- The bar meets walls and legs before a robot's shell does, at either end of the robot.
- Datum: midway between the bottoms of two sockets that hold its ends; forward is positive.
- Sockets: 19.85 mm square with 2.4 mm corner radii, 14 mm deep. Their bottoms are 204.3 mm to each side. They open inward and forward, 35 degrees from the crosswise line. Each is in a loose block, which slides onto the bar's end before it is screwed to the base plate.
- The shell's front face is 34.2 mm ahead at the nose, and 18.2 mm at the tail. Its sides fall back at 35 degrees from corners 131 mm to each side, rounded to 44 mm.
- Sockets' axes are 16 mm above the base plate. A scanner looks out from 31 mm upward, and must not be blocked.
- Load: 250 N anywhere, from the front.
- Indoors; it will be scratched. 200 a year.

The sockets call for a square section, and a push between two ends calls for a tube. I take 19.05 mm square S235 tube with a 1.2 mm wall, bent twice on a draw bender and powder coated. It leaves 0.4 mm round each end for glue.

The bar runs parallel to the shell. At the nose it is 14 mm from the shell's face to the bar's middle, so 4.5 mm stays free all along; the tail leaves more. That fixes the bends: 35 degrees each, at 44 + 14 = 58 mm radius, three times the tube's width. The straight legs run on into the sockets.

Between the sockets' mouths it spans 386 mm. 250 N in the middle gives 250 x 386 / 4 / 446 = 54 MPa, under a quarter of the yield strength, so it springs back.

All of it lies in one plane. Its top is 25.5 mm above the plate, below the scanner's view.

CAD program (build123d, mm):

```python
"""Bumper bar."""

from math import cos, radians, sin
from build123d import *

ENDS = SIDES = (-1, 1)
SKIRT_Z = 205
SKIRT_ANGLE = 35
BAR = 19.05
BAR_WALL = 1.2
BAR_KNEE = 135.5
BAR_BEND_R = 58
BAR_LEG = 84


def bar_leg_plane(side):
    """At the end of a bumper bar, on the base plate: x points on along the bar. The bar's middle is the origin of x and y."""
    along = Vector(-sin(radians(SKIRT_ANGLE)), side * cos(radians(SKIRT_ANGLE)), 0)
    knee = Vector(0, side * BAR_KNEE, SKIRT_Z)
    return Plane(origin=knee + along * BAR_LEG, x_dir=along, z_dir=(0, 0, 1))


def bar_path():
    tips = [bar_leg_plane(side) for side in SIDES]
    knees = [tip.origin - tip.x_dir * BAR_LEG for tip in tips]
    return [Vector(p.X, p.Y, 0) for p in (tips[0].origin, *knees, tips[1].origin)]


start, knee = bar_path()[:2]
with BuildPart() as bar:
    with BuildLine():
        FilletPolyline(*bar_path(), radius=BAR_BEND_R)
    with BuildSketch(Plane(origin=start, x_dir=(0, 0, 1), z_dir=knee - start)):
        RectangleRounded(BAR, BAR, 2 * BAR_WALL)
        RectangleRounded(BAR - 2 * BAR_WALL, BAR - 2 * BAR_WALL, BAR_WALL, mode=Mode.SUBTRACT)
    sweep()

result = bar.part
```
